- Job: the fixed axle of a conveyor roller. It must not turn, and must let a single roller be taken out without loosening the conveyor's walls.
- Datum: the inner face of the rear wall; the front wall's inner face is 520.7 mm away.
- Both walls are 3 mm thick, with hexagonal holes 11.4 mm across flats.
- The roller's bearings have hexagon bores that slide on 11.1 mm bar with 0.1 mm of play, and occupy 8 to 17 mm from each wall. A nose on each inner ring reaches to 0.5 mm from the wall, and so keeps the roller in place endways.
- A guide rail is screwed on top of each wall. It reaches 10 to 14 mm inward from the wall's inner face, 1.25 mm above the rollers.
- A coil spring, 16 mm outside and 13.6 mm inside, presses on the front bearing's inner side. Its fitted length is 30 mm.
- Inside the roller there is 28 mm of room round the axle.
- Load: 245 N at each bearing.
- 900 a year, indoors.

Drawn hexagon bar, 11.1 mm across flats, already fits the bearings and the walls' holes. It only has to be sawn, faced and drilled, and free-cutting steel suits that.

At 530.8 mm the axle stands 2 mm proud of each wall. Two 3 mm cross holes take pins, 23.5 and 477.2 mm from the rear end. The first pin stops against the rear bearing. The second holds the spring, which keeps the axle pushed to the rear. Pressing the rear end in by just over 5 mm frees it from its hole. The rear guide rail, with the two sensors screwed down on it, must come off first, as it lies only 1.25 mm above the roller; then the roller can swing up and out, and the walls stay bolted. Chamfers on both ends help them find the holes again.

Each bearing sits 12.5 mm from its wall, so the bending is only 245 × 0.0125 = 3.1 N m. Even at the cross holes that stays under 30 MPa.

The model, in build123d:

```python
"""Roller axle. One pin stops on the rear bearing, the other carries a spring; pressed in at the rear, the axle lets the roller out.

z runs forward from the axle's rear end, which lies 5.04 mm behind the rear wall's inner face.
"""

from build123d import *

UP = (0, 0, 1)
AHEAD = (0, 1, 0)
SHEET = 3.04
FRAME_LENGTH = 596.9
CHANNEL_FLANGE = 38.1
BETWEEN_WEBS = FRAME_LENGTH - 2 * CHANNEL_FLANGE
AXLE_HEX = 11.112
AXLE_PROUD = 2
ROLLER_END = 8
ROLLER_BEARING_W = 9
AXLE_PIN_D = 3
AXLE_SPRING = (1.2, 16, 8, 45, 30)


def facing(point, way, along=None):
    """A place at point whose z axis looks along way, and whose x axis looks along `along`."""
    return Plane(origin=point, z_dir=way, x_dir=along).location


def rounds(d, points, way, length, mode=Mode.ADD):
    """Cylinders that start at the points and run along way."""
    with Locations(*[facing(p, way) for p in points]):
        Cylinder(d / 2, length, align=(Align.CENTER, Align.CENTER, Align.MIN), mode=mode)


def holes(d, points, way, depth):
    rounds(d, points, way, depth, Mode.SUBTRACT)


def outline(points, radius=0, plane=Plane.XY):
    """A polygon; a corner (x, y, r) has a radius of its own."""
    with BuildSketch() as sketch:
        with BuildLine():
            Polyline([p[:2] for p in points], close=True)
        make_face()
        radii = [p[2] if len(p) > 2 else radius for p in points]
        for r in set(radii) - {0}:
            corners = [Vector(p[:2]) for p, own in zip(points, radii) if own == r]
            fillet([v for v in sketch.vertices() if any((Vector(v) - c).length < 1e-4 for c in corners)], r)
    return plane * sketch.face()


def turned(points, mode=Mode.ADD):
    """Revolves a half section of (radius, z) corners about z."""
    revolve(outline(points, plane=Plane.XZ), Axis.Z, mode=mode)


def hexagon(flats, z, mode=Mode.ADD):
    with BuildSketch() as sketch:
        RegularPolygon(flats / 2, 6, major_radius=False)
    extrude(Plane.XY.offset(z[0]) * sketch.face(), z[1] - z[0], dir=UP, mode=mode)


AXLE_OUT = SHEET + AXLE_PROUD
AXLE_LENGTH = BETWEEN_WEBS + 2 * AXLE_OUT
AXLE_SPRING_Z = AXLE_LENGTH - AXLE_OUT - ROLLER_END - ROLLER_BEARING_W - AXLE_SPRING[-1]
AXLE_PIN_Z = (AXLE_OUT + ROLLER_END + ROLLER_BEARING_W + AXLE_PIN_D / 2, AXLE_SPRING_Z - AXLE_PIN_D / 2)

with BuildPart() as axle:
    hexagon(AXLE_HEX, (0, AXLE_LENGTH))
    turned([(0, 0), (5, 0), (7, 2), (7, AXLE_LENGTH - 2), (5, AXLE_LENGTH), (0, AXLE_LENGTH)], Mode.INTERSECT)
    holes(AXLE_PIN_D, [(0, -AXLE_HEX / 2, z) for z in AXLE_PIN_Z], AHEAD, AXLE_HEX)

result = axle.part
```
